Two free-running wheels carry the front of a track-guided cutting carriage, and they also keep it on line. Each runs in a steel groove with 90 degree flanks; the bend at the bottom has a 2 mm radius. The wheel's axis lies 45.5 mm above the line where the flanks would meet.

Measure sideways from the carriage's centre plane. The groove's middle is at 76 mm. Two 6801 bearings (12 x 21 x 5) sit side by side on a fixed pin from 70 to 80 mm, held outside by a circlip 14.8 mm across. The wheel has free room from 67 to 83 mm, and 87 mm in diameter.

One wheel may carry 200 N when the carriage is close to tipping. Slag and grit lie on the track. Make it for 800 pieces a year.

The flanks should carry the wheel, not the bottom of the groove. I give it a 12 mm wide rim with 2 mm, 45 degree chamfers that lie flat on the flanks. The land between them is 8 mm wide and so rides 4 mm above the flanks' meeting line. That sets the diameter: 2 × (45.5 - 4) = 83 mm. The groove's bend rises only 0.8 mm above that line, which leaves 3.2 mm for grit.

It is turned from C45 and blackened; a softer metal would wear at the narrow chamfers. The web stays solid, since 12 mm of width leaves little to save.

The bore is 0.01 mm under the bearings' 21 mm and 10 mm deep, for both of them. A 2 mm lip with a 19 mm hole closes its outer end. It takes side load toward the carriage and clears the circlip. Against outward load the tight fit alone is not sure to hold: a 21 mm bearing may be 0.009 mm undersize, which leaves 0.001 mm of grip even in an exact bore. So both outer rings are set in the bore with retaining compound.

The part in build123d (millimetres):

```python
"""Idler wheel, about its own axis z: z = 0 is the face toward the carriage, 70 mm from the centre plane, and z points outward."""

from build123d import *

BEARINGS = {"6002": (15, 20.4, 32, 9), "6801": (12, 14.9, 21, 5)}  # bore, inner ring, outside, width
LEAD_IN = 0.4
SNUG = 0.01
WHEEL_D, WHEEL_WIDTH, WHEEL_CHAMFER = 83, 12, 2


def outline(corners, plane=Plane.XY):
    """A sketch through corners (x, y) or (x, y, radius)."""
    with BuildSketch() as sketch:
        points = [c[:2] for c in corners]
        area = sum(a[0] * b[1] - a[1] * b[0] for a, b in zip(points, points[1:] + points[:1]))
        Polygon(*(points if area > 0 else points[::-1]), align=None)
        for corner in corners:
            if len(corner) > 2:
                fillet(sketch.vertices().sort_by_distance((*corner[:2], 0))[0], corner[2])
    return plane * sketch.sketch


def turned(profile, mode=Mode.ADD):
    """Revolves (radius, z) corners about z."""
    revolve(outline(profile, Plane.XZ), Axis.Z, mode=mode)


def steps(*lengths, edge=LEAD_IN):
    """The corners of a shaft or bore of (diameter, from, to), with its outside edges chamfered."""
    corners = []
    for k, (d, start, end) in enumerate(lengths):
        r = d / 2
        corners += [(r - edge, start), (r, start + edge)] if k == 0 or d - lengths[k - 1][0] > 4 * edge else [(r, start)]
        corners += [(r, end - edge), (r - edge, end)] if k == len(lengths) - 1 or d - lengths[k + 1][0] > 4 * edge else [(r, end)]
    return corners


TREAD = steps((WHEEL_D, 0, WHEEL_WIDTH), edge=WHEEL_CHAMFER)

outside, width = BEARINGS["6801"][2] - SNUG, BEARINGS["6801"][3]
with BuildPart() as part:
    turned([(outside / 2 + LEAD_IN, 0), *TREAD, (outside / 2 - 1, WHEEL_WIDTH), (outside / 2 - 1, 2 * width), (outside / 2, 2 * width), (outside / 2, LEAD_IN)])

result = part.part
```
